Between two crossed waist drives of a humanoid robot sits one rigid link. The lower drive bends the trunk forward, and the upper one tilts it sideways. Origin on the lower axis, in the robot's middle: x along that axis, y to the rear, z up.

- Lower drive: body 80 mm round. Its output flange, 56 mm, faces +x and ends at x = 42.5, with six M5 threads and two 4 mm pins on a 44 mm circle. A cable leaves through its 11 mm bore.
- Upper drive: axis along y at z = 88, body 80 mm round, rear face at y = 31. Behind that face: a 65 mm centring dome 3 mm high, eight M4 screws on a 72 mm circle and a 4 mm dowel. Two plugs and the bore, within 26 × 58 mm, must stay reachable.
- Peak torque: 110 N m from either drive.
- Yearly need: 50.

One face looks sideways and the other backward, so the link is an L of two upright plates. I mill it from solid 7075-T6, because a bolted corner would add play just where the trunk's weight hangs.

Both plates are 14 mm thick. On the output side this lets the M5 heads sink 7 mm and still clamp 5.5 mm, as the recess for the flange takes 1.5 mm. At the corner the section is 82 × 14 mm. Either drive's peak twists it with 3 × 110,000 / (82 × 14²) = 21 MPa, so thickness there serves stiffness. A 10.5 mm fillet runs down the inner corner and is relieved where the upper drive's round body would touch it.

The rear plate has a blind recess for the dome and a 26 × 58 mm window for plugs and cable. The material round the window is kept closed, as a full ring. The highest local stress will be beside the window, and that spot is to be tested.

The part in build123d (millimetres):

```python
"""Waist link. Here z counts from the floor: the brief's origin, on the lower axis, lies at z = 1022."""

import math
from collections import namedtuple
from dataclasses import dataclass
from functools import cache
from build123d import *

CLEARANCE = {2: 2.4, 2.5: 2.9, 2.9: 3.4, 3: 3.4, 4: 4.5, 5: 5.5, 6: 6.6, 8: 9}  # ISO 273 medium
COUNTERBORE = {2: 4.4, 2.5: 5.2, 2.9: 7, 3: 6.2, 4: 7.6, 5: 9.2, 6: 11, 8: 14}
BEARINGS = {"6803": (17, 26, 5), "6804": (20, 32, 7), "6203": (17, 40, 12), "RA8008": (80, 96, 8)}  # bore, outside, width
LEAD_IN = 0.4
BOARD = 1.6
WAIST_PITCH_Z = 1022
WAIST_ROLL_Z = 1110


@dataclass(frozen=True)
class Core:
    """What the modules of one family share: cable bore, rotor bearing, code rings and driver board."""
    name: str
    bore: float
    pilot: float  # of the output shaft in the reducer
    bearing: str
    square: float  # across the rotor's flats, which drive the reducer at one end and the brake's disc at the other
    code_track: float  # the radius at which the board's optical head reads the rotor's disc
    board: float
    dome: float
    headroom: float  # over the board
    plug_at: float
    plug: tuple  # length, width and height of a bus header with its plug
    window: tuple  # width, height, corner radius
    dowel: float
    dowel_length: float
    tie_angles: tuple
    phase_holes: tuple  # x, pitch, diameter
    lead: float  # the bundle of motor and brake wires
    lead_hole: float


@dataclass(frozen=True)
class Brake:
    """A power-off brake behind the housing's wall. It holds the joint's rated torque, and slips before the gear's peak."""
    name: str
    d: float
    length: float
    wall: float  # that it is screwed to; the rotor's bearing stands out of it as the brake's pilot
    screws: tuple  # thread, circle, grip


@dataclass(frozen=True)
class Module:
    """A joint module along z. Its mounting face is z = 0, its output points to +z and its stations run backward."""
    d: int
    core: Core
    mount: tuple  # thread, circle, angles
    output: tuple  # thread, circle, angles
    flange: float
    tie: float
    reducer_length: float
    stator: tuple  # outside, bore, length of the stack
    magnet_bore: float
    coil_head: float
    cover_t: float
    gearing: str
    ratio: int
    rating: tuple  # rated N m, peak N m, degrees a second
    brake: Brake | None
    grams: tuple  # reducer, stator, magnet ring
    clock: tuple = (90, 270)  # where a link has holes for the cover's dowel, which stands at the first; none if it is only held by its front
    nose: float = 0  # a wide motor's rotor is a bell, and the reducer's first stage reaches so far into it
    collar: float = 0  # brake and board then stand so much further back, in a collar under the cover's dome

    hub_rear = property(lambda m: -round(0.55 * m.reducer_length + 0.5))
    input_rear = property(lambda m: -m.reducer_length - m.nose)
    input_d = property(lambda m: m.journal + 12 if m.nose else m.flange - 8)
    stator_front = property(lambda m: -m.reducer_length - m.coil_head - RUNNING_GAP)
    stator_rear = property(lambda m: m.stator_front - m.stator[2])
    wall_front = property(lambda m: m.stator_rear - m.coil_head - RUNNING_GAP)
    bearing_rear = property(lambda m: m.wall_front - BEARING_LIP - BEARINGS[m.core.bearing][2])
    wall_rear = property(lambda m: m.wall_front - m.brake.wall if m.brake else m.bearing_rear)
    ledge = property(lambda m: m.wall_rear - (m.brake.length if m.brake else 1) - ENCODER_ROOM)
    board_rear = property(lambda m: m.ledge - BOARD)
    housing_rear = property(lambda m: round(m.ledge - 3.7 + m.collar, 1))
    cover_rear = property(lambda m: m.housing_rear - m.cover_t)
    rear = property(lambda m: round(m.board_rear - m.core.headroom - DOME_T, 1))
    journal = property(lambda m: BEARINGS[m.core.bearing][0])
    code_seat = property(lambda m: m.core.square - 0.5)
    pin_length = property(lambda m: 4 * math.ceil((m.wall_front - m.board_rear) / 4))
    well = property(lambda m: m.core.board + 0.2)
    hub = property(lambda m: m.flange + 3)


FOUR = (45, 135, 225, 315)
EIGHT = tuple(22.5 + 45 * k for k in range(8))
SMALL = Core("small", 8, 15, "6803", 14, 10, 42, 42, 7.9, 15, (13.9, 5, 8.8), (17, 7, 3.4), 2.5, 8, (0, 180), (15.25, 8.25, 0.85), 2.5, 3.2)  # JST PHD 2 x 6
LARGE = Core("large", 11, 17, "6804", 17, 14.5, 65, 65, 8.4, 23.5, (21, 8, 15.6), (25, 10.5, 3.4), 4, 12, FOUR, (24.5, 12.25, 2.4), 4, 5)  # Molex Nano-Fit 2 x 8
MEDIUM_BRAKE = Brake("medium", 56, 10, 4.5, (3, 48, 5.8))
M52 = Module(52, SMALL, (2.5, 47, FOUR), (3, 28, FOUR), 38, 2, 14, (40, 24, 8), 19, 2, 3, "strain wave", 100, (5.4, 19, 120), None, (150, 50, 11))
M80 = Module(80, LARGE, (4, 72, EIGHT), (5, 44, (0, 30, 150, 180, 210, 330)), 56, 3, 26, (64, 40, 20), 30, 2, 4.5, "strain wave", 100, (47, 110, 120), MEDIUM_BRAKE, (620, 240, 70))
OUTPUT_FACE = 2.5
FLANGE_T = 3
LINK_GAP = 1
RUNNING_GAP = 0.5
BEARING_LIP = 1
DOME_T = 1.2
ENCODER_ROOM = 3.3
DOWEL_ANGLES = (90, 270)
X, Y, Z = Vector(1, 0, 0), Vector(0, 1, 0), Vector(0, 0, 1)
Fixing = namedtuple("Fixing", "spots m grip sink bite", defaults=(0, 1.5))  # where the heads bear; thread; what they clamp; counterbore depth; least engagement in d


def aim(origin, way, across=None):
    """A place whose z points that way."""
    way = way.normalized()
    across = across or (Y if abs(way.X) > 0.9 else X)
    return Location(Plane(origin, x_dir=across - way * across.dot(way), z_dir=way))


def ring(at, circle, angles):
    return [at * Rot(0, 0, a) * Pos(circle / 2, 0, 0) for a in angles]


def output_fixing(m, at, t):
    """Screws through a link t thick and the output flange into the reducer."""
    sink = 0 if m is M52 and t > SMALL_HUB_T else min(m.output[0] + 0.2, t - 3) if t < 13 else t - 7
    return Fixing(ring(at * Pos(0, 0, LINK_GAP + t - sink), *m.output[1:]), m.output[0], LINK_GAP + t - sink - OUTPUT_FACE + FLANGE_T, sink, 1.1)


def rear_fixing(m, at, t, sink=0):
    """Long screws through a link, the cover and the housing into the reducer."""
    seat = m.cover_rear - t + sink
    return Fixing(ring(at * Pos(0, 0, seat) * Rot(0, 180, 0), *m.mount[1:]), m.mount[0], -m.reducer_length - seat, sink)


WAIST_PITCH_AT, WAIST_ROLL_AT = aim((40, 0, WAIST_PITCH_Z), X), aim((0, -46, WAIST_ROLL_Z), -Y)
WAIST_LINK_T = 14
WAIST_RING_T = 14
WAIST_RING = 46
WAIST_FILLET = 10.5
WAIST_SINK = 4.2
WAIST_WINDOW = (26, 58, 5.5)
SMALL_HUB_T = 6
CUT = Mode.SUBTRACT


def belt(*circles):
    """The sketch inside a taut band that runs anticlockwise round circles (u, v, r); r = 0 is a corner, r < 0 a hollow."""
    after = [*circles[1:], circles[0]]
    leave = [math.atan2(b[1] - a[1], b[0] - a[0]) - math.acos((a[2] - b[2]) / math.dist(a[:2], b[:2])) for a, b in zip(circles, after)]
    on = lambda c, angle: (c[0] + c[2] * math.cos(angle), c[1] + c[2] * math.sin(angle))
    edges = []
    for k, (a, b) in enumerate(zip(circles, after)):
        sweep = (leave[k] - leave[k - 1]) % math.tau - math.tau * (a[2] < 0)
        if a[2]:
            edges.append(Edge.make_three_point_arc(on(a, leave[k - 1]), on(a, leave[k - 1] + sweep / 2), on(a, leave[k])))
        edges.append(Edge.make_line(on(a, leave[k]), on(b, leave[k])))
    return Face(Wire(edges))


def outline(points):
    """A polygon (u, v) whose corners (u, v, r) are rounded."""
    if sum(a[0] * b[1] - a[1] * b[0] for a, b in zip(points, [*points[1:], points[0]])) < 0:
        points = points[::-1]
    circles = []
    for before, p, after in zip([points[-1], *points], points, [*points[1:], points[0]]):
        corner, r = Vector(p[:2]), p[2] if len(p) > 2 else 0
        a, b = (Vector(before[:2]) - corner).normalized(), (Vector(after[:2]) - corner).normalized()
        centre = corner + (a + b) * (r / a.cross(b).length) if r else corner
        circles.append((centre.X, centre.Y, math.copysign(r, b.cross(a).Z) if r else 0))
    return belt(*circles)


def disc(d, u=0, v=0):
    return Face(Wire.make_circle(d / 2, Plane((u, v, 0))))


def rect(u0, u1, v0, v1, r=0):
    return outline([(u0, v0, r), (u1, v0, r), (u1, v1, r), (u0, v1, r)])


def pad(w, h, r=0, u=0, v=0):
    return rect(u - w / 2, u + w / 2, v - h / 2, v + h / 2, r)


def prism(axis, start, end, sketch):
    """A sketch drawn out along X, Y or Z; u and v are the other two coordinates, in x, y, z order."""
    plane = Plane.YZ if axis.X else Plane.XZ if axis.Y else Plane.XY
    return Solid.extrude(sketch.moved(Pos(axis * start) * plane.location), axis * (end - start))


def slab(axis, start, end, *sketches, mode=Mode.ADD, at=Location()):
    add([prism(axis, start, end, s).moved(at) for s in sketches], mode=mode)


def turned(points, places=(Location(),), mode=Mode.ADD):
    """Revolves a section (diameter, z) about z; a corner (diameter, z, c) is chamfered."""
    plain, section = [Vector(p[0] / 2, 0, p[1]) for p in points], []
    for k, (p, v) in enumerate(zip(points, plain)):
        section += [v + (n - v).normalized() * p[2] for n in (plain[k - 1], plain[(k + 1) % len(plain)])] if len(p) > 2 else [v]
    solid = Solid.revolve(Face(Wire.make_polygon(section)), 360, Axis.Z)
    add([solid.moved(at) for at in places], mode=mode)


def pegs(places, d, top, bottom):
    return [Solid.make_cylinder(d / 2, top - bottom, Plane(at * Pos(0, 0, bottom))) for at in places]


def drill(places, d, top, bottom):
    if places:
        add(pegs(places, d, top, bottom), mode=CUT)


def bore(places, d, depth):
    """A fitting bore with its lead-in, down from each place."""
    turned([(0, 0), (d + 2 * LEAD_IN, 0), (d, -LEAD_IN), (d, -depth), (0, -depth)], places, CUT)


def clear(*fixings):
    """Clearance holes and counterbores, in the piece that the screws clamp."""
    for f in fixings:
        drill(f.spots, CLEARANCE[f.m], 0, -f.grip - 0.5)
        if f.sink:
            drill(f.spots, COUNTERBORE[f.m], f.sink, 0)


def output_seat(m, at, t, shim=0):
    """Where a link sits on a module's output: pilot recess, screws, two dowel holes and the cable bore."""
    bore([at * Pos(0, 0, LINK_GAP) * Rot(180, 0, 0)], m.flange, OUTPUT_FACE - LINK_GAP + shim)
    clear(output_fixing(m, at, t))
    drill(ring(at, m.output[1], DOWEL_ANGLES), m.core.dowel, LINK_GAP + (t if t < 13 else 8), OUTPUT_FACE)
    drill([at], m.core.bore + 4, LINK_GAP + t, OUTPUT_FACE)


def waist_seat(at):
    """A closed seat behind a waist module: relief in the root's fillet, blind pilot, window, dowel and sunk screws."""
    drill([at], M80.d + 1, 0, M80.cover_rear)
    bore([at * Pos(0, 0, M80.cover_rear)], LARGE.dome, M80.cover_rear - M80.rear + RUNNING_GAP)
    slab(Z, M80.cover_rear - WAIST_RING_T, M80.cover_rear, pad(*WAIST_WINDOW), mode=CUT, at=at)
    drill(ring(at, M80.mount[1], M80.clock[:1]), LARGE.dowel, M80.cover_rear, M80.cover_rear - WAIST_RING_T)
    clear(rear_fixing(M80, at, WAIST_RING_T, WAIST_SINK))


def cove(u, v, du, dv):
    """The fillet in a square corner at (u, v) that opens toward (du, dv)."""
    r = WAIST_FILLET
    return (rect(*sorted((u, u + du * r)), *sorted((v, v + dv * r))) - disc(2 * r, u + du * r, v + dv * r)).face()


@cache
def make_waist_link():
    inner, seat = WAIST_PITCH_AT.position.X + LINK_GAP, WAIST_ROLL_AT.position.Y - M80.cover_rear
    back, low, high = seat + WAIST_RING_T, WAIST_PITCH_Z + 34, WAIST_ROLL_Z + 28
    with BuildPart() as part:
        slab(X, inner, inner + WAIST_LINK_T, belt((0, WAIST_PITCH_Z, 34), (back, WAIST_PITCH_Z + 30, 0), (back, high, 0), (seat - 14, high, 0)))
        slab(Y, seat, back, belt((0, WAIST_ROLL_Z, WAIST_RING), (-8, low + 20, 20), (inner + WAIST_LINK_T, low, 0), (inner + WAIST_LINK_T, high, 0), (inner + 2, high + WAIST_FILLET, -WAIST_FILLET)))
        slab(Z, low, high, cove(inner, seat, -1, -1))
        output_seat(M80, WAIST_PITCH_AT, WAIST_LINK_T)
        waist_seat(WAIST_ROLL_AT)
    return part.part


result = make_waist_link()
```
